An action camera's mount rests on this plate, which floats on three rubber dampers above the nose of a quadcopter. With the aircraft's middle as datum and x aft, the dampers button in at (-57, ±21.3) and (-31.5, 0) mm; their necks are 7.5 mm across and their flanges 11.6 mm. The camera loads the plate at x = -44.7 with up to 8 N in a full climb. Two M3 screws in the deck below, at (-52, ±5), must be reached from above with a 2 mm hex key. A battery begins at x = -19, and its strap reaches forward to x = -23 at the plate's height. Production is 3,000 a year.

Three dampers set a roughly triangular shape: wide across the front pair, narrowing to the single one behind. The outline runs just outside the 11.6 mm flanges and ends at x = -25, which leaves 6 mm to the battery and about 2 mm to its strap.

The plate has to stay flat so that the dampers do the moving. In 2 mm aluminium 7075-T6, 8 N between the front pair and the rear damper gives about 51 N mm. The section there is at least 25 mm wide, a modulus of 16.7 mm³, so the stress is about 3 MPa. As a beam on that 25.5 mm span, with a second moment of 16.7 mm⁴, it bends by about 0.002 mm. The front pair's share, 4.1 N, also bends it across the 42.6 mm between those two dampers: a strip only 15 mm wide, with a second moment of 10 mm⁴, would give about 0.009 mm. Together that is about 0.01 mm at most, so it stays flat. Holes of 7.5 mm fit the damper necks. Two 4.4 mm holes at (-52.7, ±5) let the hex key down to the deck's screws.

Everything is a through cut in flat sheet, so it is laser-cut and then anodised.

The model, in build123d:

```python
"""Damper plate."""

from build123d import *

POST_Y = 5
DAMPER_X, DAMPER_Y, REAR_DAMPER_X = -57, 21.3, -31.5
DAMPERS = [(DAMPER_X, -DAMPER_Y), (DAMPER_X, DAMPER_Y), (REAR_DAMPER_X, 0)]
NECK_D = 7.5
SHELF_T = 2
SHELF_EDGE = [(-58.7, 7.8, 2), (-62.2, 11, 2), (-62.2, 15.5, 2), (-63.6, 17.5, 3), (-63.6, 27.9, 6.3), (-52.6, 27.9, 6), (-43, 12.5, 20), (-25, 5.2, 6)]
ACCESS_X, ACCESS_D = -52.7, 4.4  # a hex key reaches the deck's two M3 screws through these, set 0.7 forward of them to clear the camera's mount
ACCESS = [(ACCESS_X, -POST_Y), (ACCESS_X, POST_Y)]


def outline(corners):
    """A face through corners (x, y, radius)."""
    with BuildSketch() as face:
        Polygon(*[c[:2] for c in corners], align=None)
        for x, y, radius in corners:
            if radius:
                fillet(face.vertices().sort_by_distance((x, y))[0], radius)
    return face.sketch if face.face().normal_at().Z > 0 else Sketch([-face.face()])


def across_x(corners):
    """The corners and their mirror image in the x axis."""
    return corners + [(x, -y, r) for x, y, r in reversed(corners) if y]


def damper_plate_plan():
    return outline(across_x(SHELF_EDGE))


DAMPER_PLATE_HOLES = {ACCESS_D: ACCESS, NECK_D: DAMPERS}

with BuildPart() as plate:
    extrude(damper_plate_plan(), SHELF_T)
    for d, places in DAMPER_PLATE_HOLES.items():
        with Locations(*places):
            Hole(d / 2)

result = plate.part
```
